A robot's wrist has an output on each side, and this wheel, 100 a year, drives both with up to 2.2 N m in a 54 mm chamber. Measured from its axis and middle plane, a greased, hard-anodised right-hand worm with one start lies 31 mm away (pitch diameter 14.33 mm, tip 16.83, lead 3.941, pressure angle 20°); the near hub has a 39 mm recess whose floor is 13.95 mm off, with four M3 threads on a 31 mm circle, and the far hub's floor is equally far on the other side but must be free to shift along two 3 × 40 mm dowels, opposite each other on a 14 mm circle and midway in angle between neighbouring threads. On the far side a ring magnet, 46 × 39 × 2 mm, ends at 6 mm, a 3 × 3 mm index magnet sits at radius 14.75 mm, and a fixed guard with a 21 mm hole starts at 6.5 mm.

The wheel is screwed to one hub and reaches toward the other. A 38.96 mm boss centres it in the near recess. On the far side a 20 mm stub passes the guard's hole with 0.5 mm all round and stops 0.3 mm short of the far hub, so that hub can shift.

The dowels run through the full 27.6 mm of the wheel. If the far side takes all the torque, each carries 2.2 / 0.014 = 157 N, across a free gap of only 0.3 mm, so they hardly bend.

Thirty-eight teeth of module 1.25 give a pitch diameter of 47.67 mm. They are 8 mm wide and throated to the worm's tip circle, so they bear along the face, and are cut off at 51.5 mm to clear the chamber.

Acetal suits the greased, anodised worm. The wheel is turned, drilled and hobbed, and the magnet presses on a 39.1 mm seat.

The part in CadQuery (millimetres):

```python
"""Worm wheel 20."""

import math
import cadquery as cq

LEAD_IN = 0.5
PILOT_PLAY = 0.04  # off a spigot's diameter
END_PLAY = 0.05  # on each face of a slide ring that locates its hub
INDEX_PRESS = 0.05
MAGNET_PRESS = 0.1  # the ring magnet's seat is knurled
CLEAR = {2: 2.2, 3: 3.4, 4: 4.5, 5: 5.5, 6: 6.6}
COUNTERBORE = {3: 6, 4: 7.5, 5: 9, 6: 11}

RING_THICK, RING_PROUD = 6, 1  # slide ring; only its inner land stands proud and runs
HUB_RECESS = 1
WHEEL_SCREW_ANGLES, DOWEL_ANGLES = (22.5, 112.5, 202.5, 292.5), (67.5, 247.5)
PRESSURE_ANGLE, WHEEL_BACKLASH = 20, 0.05
THROAT_SECTIONS = 7
MAGNET_THICK = 2
INDEX_MAGNET, INDEX_INSIDE = 3, 6.5  # the reference mark: its diameter and height, and how far inside the ring magnet's track it lies
FAR_HUB_GAP, WHEEL_STUB = 0.3, 20  # a wheel between two driven hubs stops short of the far one, which floats on its dowels
WHEEL_SCREW_LENGTH = 20

half = 22  # half the housing's thickness
module, teeth, centres, face = 1.25, 38, 31, 8
wheel_outside = 51.5
hub_thick = 4
wheel_boss, wheel_bore, wheel_circle = 39, 8, 31
screw = 3  # wheel screws
wheel_screw_grip = 7  # thread in the hub
dowel = (3, 40)  # diameter, length
dowel_circle = 14
magnet = 46  # outside of the ring magnet, which passes the worm's tips like the roots of the teeth

helix = round(math.degrees(math.atan(module / (2 * centres - module * teeth))), 1)
wheel_d = module * teeth / math.cos(math.radians(helix))
wheel_tip = wheel_d + 2 * module  # in the throat
worm_d = 2 * centres - wheel_d
worm_tip = worm_d + 2 * module
sensor = (magnet + wheel_boss) / 4  # radius at which the encoder chip sits
ring_at = half + RING_PROUD - RING_THICK  # distances from the middle plane
hub_at = ring_at - END_PLAY - hub_thick
wheel_end = hub_at + HUB_RECESS
magnet_at = face / 2 + MAGNET_THICK
wheel_back = wheel_end - FAR_HUB_GAP
wheel_seat = wheel_end + wheel_screw_grip - WHEEL_SCREW_LENGTH


def throat(z):
    """How far the wheel's teeth stand out at z from its middle plane: the arc of a hob as large as the worm's tips."""
    return worm_tip / 2 - math.sqrt(worm_tip**2 / 4 - z * z)


def circle(d, angles):
    return [(d / 2 * math.cos(math.radians(a)), d / 2 * math.sin(math.radians(a))) for a in angles]


def chamfered(corners):
    """Corners (radius, z, chamfer) of a turned section, as plain points."""
    points = []
    for k, (r, z, *size) in enumerate(corners):
        if not size:
            points.append((r, z))
            continue
        for other in (corners[k - 1], corners[(k + 1) % len(corners)]):
            far = math.dist((r, z), other[:2])
            points.append((r + (other[0] - r) * size[0] / far, z + (other[1] - z) * size[0] / far))
    return points


def wheel_teeth(z):
    """Involute teeth in the section at z, shifted out by the throat; in the middle plane a gap lies on +X."""
    pressure = math.atan(math.tan(math.radians(PRESSURE_ANGLE)) / math.cos(math.radians(helix)))
    pitch, step, shift = wheel_d / 2, 2 * math.pi / teeth, throat(z)
    base, tip, root = pitch * math.cos(pressure), wheel_tip / 2 + shift, pitch - 1.25 * module + shift

    def involute(r):
        a = math.acos(min(base / r, 1))
        return math.tan(a) - a

    def half(r):
        return step / 4 + (2 * shift * math.tan(pressure) - WHEEL_BACKLASH) / wheel_d + involute(pitch) - involute(r)

    def at(r, a):
        return cq.Vector(r * math.cos(a), r * math.sin(a), z)

    radii, edges = [root + (tip - root) * k / 4 for k in range(5)], []
    for k in range(teeth):
        mid = (k + 0.5) * step + z * math.tan(math.radians(helix)) / pitch
        edges += [
            cq.Edge.makeSpline([at(r, mid - half(r)) for r in radii]),
            cq.Edge.makeThreePointArc(at(tip, mid - half(tip)), at(tip, mid), at(tip, mid + half(tip))),
            cq.Edge.makeSpline([at(r, mid + half(r)) for r in radii[::-1]]),
            cq.Edge.makeThreePointArc(at(root, mid + half(root)), at(root, mid + step / 2), at(root, mid + step - half(root))),
        ]
    return cq.Wire.assembleEdges(edges)


def wheel_section(rim):
    bore, boss, seat = wheel_bore / 2, (wheel_boss - PILOT_PLAY) / 2, (wheel_boss + MAGNET_PRESS) / 2
    return [
        (bore, -wheel_back, LEAD_IN), (WHEEL_STUB / 2, -wheel_back, 0.4), (WHEEL_STUB / 2, -magnet_at),
        (seat, -magnet_at, 0.3), (seat, -face / 2), (rim, -face / 2), (rim, face / 2), (boss, face / 2),
        (boss, wheel_end, 0.4), (bore, wheel_end, LEAD_IN),
    ]


# toothed rim
sections = [wheel_teeth(face * (k / (THROAT_SECTIONS - 1) - 0.5)) for k in range(THROAT_SECTIONS)]
rim = (
    cq.Workplane(obj=cq.Solid.makeLoft(sections))
    .intersect(cq.Workplane("XY").circle(wheel_outside / 2).extrude(face, both=True))
    .cut(cq.Workplane("XY").circle(wheel_boss / 2).extrude(face, both=True))
)

# turned body
body = (
    cq.Workplane("XZ")
    .polyline(chamfered(wheel_section(wheel_boss / 2 + 1)))
    .close()
    .revolve(360, (0, 0, 0), (0, 1, 0))
)

# wheel screws, with their heads on the far side
screw_places = cq.Workplane("XY", origin=(0, 0, wheel_seat)).pushPoints(circle(wheel_circle, WHEEL_SCREW_ANGLES))
screw_holes = screw_places.circle(CLEAR[screw] / 2).extrude(WHEEL_SCREW_LENGTH)
screw_heads = screw_places.circle(COUNTERBORE[screw] / 2).extrude(-(face + wheel_back))

dowel_holes = (
    cq.Workplane("XY")
    .pushPoints(circle(dowel_circle, DOWEL_ANGLES))
    .circle(dowel[0] / 2)
    .extrude(2 * wheel_end, both=True)
)

index_hole = (
    cq.Workplane("XY", origin=(INDEX_INSIDE - sensor, 0, -magnet_at))
    .circle((INDEX_MAGNET - INDEX_PRESS) / 2)
    .extrude(INDEX_MAGNET)
)

result = rim.union(body).cut(screw_holes).cut(screw_heads).cut(dowel_holes).cut(index_hole)
```
